Between a trimmer's motor and its crank, one part has to take the drive from a fast pinion and pass it on more slowly. It turns at up to 5,900 rpm on a bronze bush, 8 mm outside and 12 mm long, on a fixed axle. Heights count from the washer below it; a second washer is 13 mm up. The motor pinion has 13 teeth, module 0.8, shift +0.3, is 22 mm away and spans 6.35 to 13.35 mm. The crank's wheel has 56 teeth, module 1, shift -0.3, is 35 mm away and has its teeth from 0.05 to 5.55 mm. A 44 mm disc on the crank's axle reaches up to 6.55 mm. Pressure angles are 20 degrees. The total reduction must be about 13, and a stall puts 2.5 Nm through the part. It runs in grease; we need 100,000 a year.

Two centre distances fix the teeth: 42 of module 0.8 toward the motor and 14 of module 1 toward the crank, for 3.23 x 4 = 12.9. Both gears are one sintered steel piece, so no joint between them has to carry the 2.5 Nm. The small gear is below and the large one above, two plain levels that a press can form. After hardening, the 8 mm bore is ground for the bush.

The small gear is 7.5 mm long, more than its mate's 5.5 mm face. The extra length lifts the large wheel about 1 mm clear of the disc on the crank's axle, which it overlaps. The large wheel is 5 mm wide, since it carries only about 150 N against 357 N on the small one. The small gear's +0.3 shift avoids undercut and leaves 2.05 mm of steel round the bore. Overall height is 12.5 mm, which leaves 0.5 mm of end play.

The model, in FreeCAD:

```python
"""Compound gear."""

from math import acos, asin, cos, pi, radians, sin, tan

import FreeCAD as App
import Part
from FreeCAD import Vector

FIRST_WHEEL = (0.8, 42, -0.3)
SECOND_PINION = (1, 14, 0.3)
BACKLASH, PRESSURE_ANGLE = 0.16, radians(20)
SECOND_PINION_W = 7.5
FIRST_WHEEL_W = 5
IDLER_BUSH_D = 8


def polar(radius, angle):
    return Vector(radius * cos(angle), radius * sin(angle), 0)


def line(start, end):
    return Part.LineSegment(start, end).toShape()


def arc(start, middle, end):
    return Part.Arc(start, middle, end).toShape()


def fillet_arc(start, end, centre, radius):
    middle = centre + (start + end - centre * 2).normalize() * radius
    return arc(start, middle, end)


def gear(module, teeth, shift):
    """Outline of an involute spur gear, with a tooth on +x."""
    pitch = module * teeth / 2
    base, tip, root = pitch * cos(PRESSURE_ANGLE), pitch + module * (1 + shift), pitch - module * (1.25 - shift)
    involute = lambda r: tan(acos(base / r)) - acos(base / r)
    half = (module * (pi / 2 + 2 * shift * tan(PRESSURE_ANGLE)) - BACKLASH / 2) / (2 * pitch) + involute(pitch)
    start = base + 0.001
    flank = [(r, half - involute(r)) for r in (start, (start + tip) / 2, tip)]

    # Below the flanks the tooth sides are radial, with a fillet at the root
    side = flank[0][1]
    fillet = 0.25 * module
    fillet_angle = asin(fillet / (root + fillet))
    foot = (root + fillet) * cos(fillet_angle)

    outline = []
    for i in range(teeth):
        turn = 2 * pi * i / teeth
        following = 2 * pi * (i + 1) / teeth
        rising = [polar(r, turn - a) for r, a in flank]
        falling = [polar(r, turn + a) for r, a in reversed(flank)]
        root_start = turn + side + fillet_angle
        root_end = following - side - fillet_angle
        outline += [
            line(polar(foot, turn - side), rising[0]),
            arc(*rising),
            line(rising[2], falling[0]),
            arc(*falling),
            line(falling[2], polar(foot, turn + side)),
            fillet_arc(
                polar(foot, turn + side),
                polar(root, root_start),
                polar(root + fillet, root_start),
                fillet,
            ),
            arc(
                polar(root, root_start),
                polar(root, (turn + following) / 2),
                polar(root, root_end),
            ),
            fillet_arc(
                polar(root, root_end),
                polar(foot, following - side),
                polar(root + fillet, root_end),
                fillet,
            ),
        ]
    return Part.Wire(outline)


stock = 0

pinion = Part.Face(gear(*SECOND_PINION)).extrude(Vector(0, 0, SECOND_PINION_W))
wheel = Part.Face(gear(*FIRST_WHEEL)).extrude(Vector(0, 0, FIRST_WHEEL_W))
wheel.translate(Vector(0, 0, SECOND_PINION_W))

bore = Part.makeCylinder(
    (IDLER_BUSH_D - stock) / 2,
    SECOND_PINION_W + FIRST_WHEEL_W + 2,
    Vector(0, 0, -1),
)

result = pinion.fuse(wheel).cut(bore)
Part.show(result)
```
